At the tip of a pallet truck's fork, this part closes the space under the 6 mm top plate and leads the fork into pallet openings 100 mm high. With the fork lowered, the plate's underside is 79 mm above the floor; over its last 128 mm the plate narrows from 170 to 110 mm, with front corners of 11 mm radius, and at the start of the taper two 6 mm side flanges, 170 mm over their outsides, end 25 mm above the floor. A light sensor with an M12 x 1 barrel, 50 mm long, must look straight ahead on the fork's centre line and be replaceable from below. The tip meets pallet blocks at up to 0.3 m/s with a 280 kg truck behind it; 400 a year are wanted.

A knock brings up to 280 x 0.3² / 2 = 13 J, and the part has to follow the plate's edge, so it is a rim: one 5 mm strip of S235, laser-cut, folded twice by about 77° and welded on. The inner bend radius of 6 mm gives 11 mm outside, which matches the plate's corners.

The sides start at the flanges' full depth, 25 mm above the floor. Their lower edge climbs to 50 mm over a run of 92 mm, so the tip is only 35 mm deep and leads the fork into the opening. The front face is left 29 mm high.

The sensor's hole sits in the middle of that face, 64.5 mm above the floor, and is tapped M12 x 1; a nut behind locks the barrel. The rim has no bottom, so nut and lead are reached from below. It is painted with the fork.

The part in CadQuery (millimetres):

```python
"""Fork nose. The rim under the tongue; its lower edge rises to lead into the pallet."""

import cadquery as cq

FORK_W = 170
FORK_H = 60
FORK_T = 6
FORK_TOP = 85
FORK_UNDER = FORK_TOP - FORK_T
FORK_LOW = FORK_TOP - FORK_H
TIP_L, TIP_W, TIP_LOW, RIM_T, RIM_R = 128, 110, 50, 5, 6
TIP_SENSOR_Z = (TIP_LOW + FORK_UNDER) / 2
SENSOR_D = 12
Z = cq.Vector(0, 0, 1)


def both(half):
    """The right half of an outline, and its mirror image."""
    return [*half, *((-x, y) for x, y in reversed(half) if x)]


start = (FORK_W / 2 - 0.1, 1.2)
way = cq.Vector(TIP_W / 2 - start[0], TIP_L - start[1], 0).normalized()
outer = both([start, (TIP_W / 2, TIP_L)])
inner = both([
    (start[0] - RIM_T * way.y, start[1] + RIM_T * way.x),
    (TIP_W / 2 - RIM_T * way.y / (1 - way.x), TIP_L - RIM_T),
])

# The bent rim, rounded inside and then outside
nose = (
    cq.Workplane("XY", origin=(0, 0, FORK_LOW))
    .polyline([*outer, *reversed(inner)])
    .close()
    .extrude(FORK_UNDER - FORK_LOW)
)
nose = nose.edges("|Z").edges(">>Y[-2]").fillet(RIM_R)
nose = nose.edges("|Z").edges(">Y").fillet(RIM_R + RIM_T)

# The lower edge: level across the tip, rising along the sides
nose = nose.cut(
    cq.Workplane("XY", origin=(0, TIP_L, TIP_LOW - FORK_H))
    .box(FORK_W, 40, FORK_H, centered=(True, True, False))
)
slope = (
    cq.Workplane(cq.Plane(origin=(*start, 0), xDir=way, normal=way.cross(Z)))
    .polyline([(-1, 0), (-1, FORK_LOW), (6, FORK_LOW), (TIP_L - 30, TIP_LOW), (TIP_L, TIP_LOW), (TIP_L, 0)])
    .close()
    .extrude(3 * RIM_T, both=True)
)
nose = nose.cut(slope).cut(slope.mirror("YZ"))

# Sensor hole through the tip
nose = nose.cut(
    cq.Workplane("XZ", origin=(0, 0, TIP_SENSOR_Z))
    .circle(SENSOR_D / 2)
    .extrude(-2 * TIP_L)
)

result = nose
```
